Thirteen leads follow a control drawer that slides 220 mm out of a rail cart. Their fixed ends must be held above the drawer, so that each loop rolls in its own upright plane. Sixty carts are built a year.

Measured from the deck's underside and the cart's centreline:
- Two upright plates that reach the deck, inner faces at ±260.9, can carry the holder.
- A deck rib, 12.7 x 101.6 deep, runs along the centreline.
- The drawer's highest screws pass 190 below the deck.
- The drawer's sockets sit at a pitch of 33, centred on the cart.
- Leads: four of 9 mm (places 3, 10, 11 and 12 in the row) and nine of 6 mm. They leave sideways in front of the holder and cross one another there without touching.
- Each lead has a split strain-relief bushing for a 22 mm hole in 3 mm plate.

A straight bar between the two uprights holds all thirteen leads in one row. It repeats the sockets' 33 mm pitch, so no loop is pulled sideways. That leaves 11 mm of steel between the 22 mm holes.

The leads cross in front of the bar, so they need two levels. The holes for the four 9 mm leads sit 12 mm higher than the rest. Half of each cable adds up to 7.5 mm, which leaves 4.5 mm between them.

The bar is laser cut from 3.04 mm S235, the thickness that the bushings clip into, and welded in. It is 522 mm long and 103 mm high. Its lower edge lies 153 mm below the deck, 37 mm above the drawer's screws. A notch lets the deck rib through, and a weld there steadies the middle.

CAD program (CadQuery, mm):

```python
"""Cable bar. Grips the fixed ends of the loops that follow the drawer.
X runs across the cart and Y up; the origin lies on the cart's centreline, 127.3 below the deck's underside, midway between the two levels of holes."""

import cadquery as cq

PANEL = 3.04
HEAVY = 12.7
DECK_TOP = 620
UNDER = DECK_TOP - HEAVY
COPE = 50
DECK_RIB_H = 101.6
NOTCH_PLAY = 0.3
BOX_W = 480
SLIDE_T = 19
SHIM_T = 1.9
RAIL_Y = BOX_W / 2 + SLIDE_T + SHIM_T
CABLE_BAR_LOW = 26
CABLE_Z = 480
SOCKET_PITCH = 33
GRIP_HOLE = 22
LAYER = 6
LEADS = ("front alarm", "charge plus", "plus", "aerial", "rear stop", "rear alarm", "pilot", "pendant", "charge minus", "minus", "motor 1", "motor 2", "brake")
HEAVY_LEADS = ("plus", "minus", "motor 1", "motor 2")
LEAD_YS = {name: (k - (len(LEADS) - 1) / 2) * SOCKET_PITCH for k, name in enumerate(LEADS)}
LEAD_ZS = {name: CABLE_Z + (LAYER if name in HEAVY_LEADS else -LAYER) for name in LEADS}

bar = cq.Workplane("XY", origin=(0, -CABLE_BAR_LOW, 0)).box(
    2 * RAIL_Y, CABLE_BAR_LOW + UNDER - CABLE_Z - COPE, PANEL, centered=(True, False, False)
)
notch = cq.Workplane("XY", origin=(0, UNDER - CABLE_Z - DECK_RIB_H - NOTCH_PLAY, 0)).box(
    HEAVY + NOTCH_PLAY, DECK_RIB_H + NOTCH_PLAY, PANEL, centered=(True, False, False)
)
grips = (
    cq.Workplane("XY")
    .pushPoints([(LEAD_YS[name], LEAD_ZS[name] - CABLE_Z) for name in LEADS])
    .circle(GRIP_HOLE / 2)
    .extrude(PANEL)
)

result = bar.cut(notch).cut(grips)
```
